A level probe hangs in front of our mixer on an arm that the operator turns to the right place and clamps by hand. I need the pivot for that arm.

It is welded onto an 8 mm steel shelf, midway between two M12 bolts 84 mm apart, whose heads stand 7.5 mm high. The arm must pass over the heads with at least 15 mm to spare. The arm is 12 mm thick, with a 13 mm hole in an eye of 32 mm diameter. An M12 ring nut with 13 mm of thread clamps it.

The probe's rod is 100 mm from the pivot. Allow for someone pressing down on it with 100 N. It stands in rain and mortar splashes, and the thread is worked often. Quantity: 300 a year.

Turned in one piece from 32 mm mild steel bar, the post needs no separate stud that could work loose. The full diameter matches the arm's eye and gives it a broad shoulder to be clamped on.

The shoulder is 30 mm up, 22.5 mm over the bolt heads. Above it stands a 25 mm M12 stud, exactly the arm's 12 mm and the nut's 13 mm. A 9.5 mm relief, 4 mm long, ends the thread at the shoulder, so the arm can sit flat.

Pressed down with 100 N at 100 mm, the arm tips over the shoulder's edge, 16 mm out. That leaves the load a lever of 84 mm, so the stud is pulled with 525 N, only 7 MPa in the relief. The post is welded on and powder coated, with the thread masked so that the nut still runs by hand. That leaves the thread bare, and it would rust in the rain, so it must be greased before the nut first goes on, and again whenever it has been wiped clean of mortar.

The part in FreeCAD (millimetres):

```python
"""Probe post."""

import FreeCAD as App
import Part
from FreeCAD import Vector

RELIEF = 4
POST_D = 32
POST_H = 30
STUD_L = 25


def turned(*profile):
    """A round piece about z from (diameter, z) points."""
    points = [Vector(d / 2, 0, z) for d, z in profile]
    face = Part.Face(Part.makePolygon(points + points[:1]))
    return face.revolve(Vector(0, 0, 0), Vector(0, 0, 1), 360)


top = POST_H + STUD_L

result = turned((0, 0), (POST_D, 0), (POST_D, POST_H), (9.5, POST_H), (9.5, POST_H + RELIEF), (12, POST_H + RELIEF), (12, top - 1.25), (9.5, top), (0, top))  # M12
Part.show(result)
```
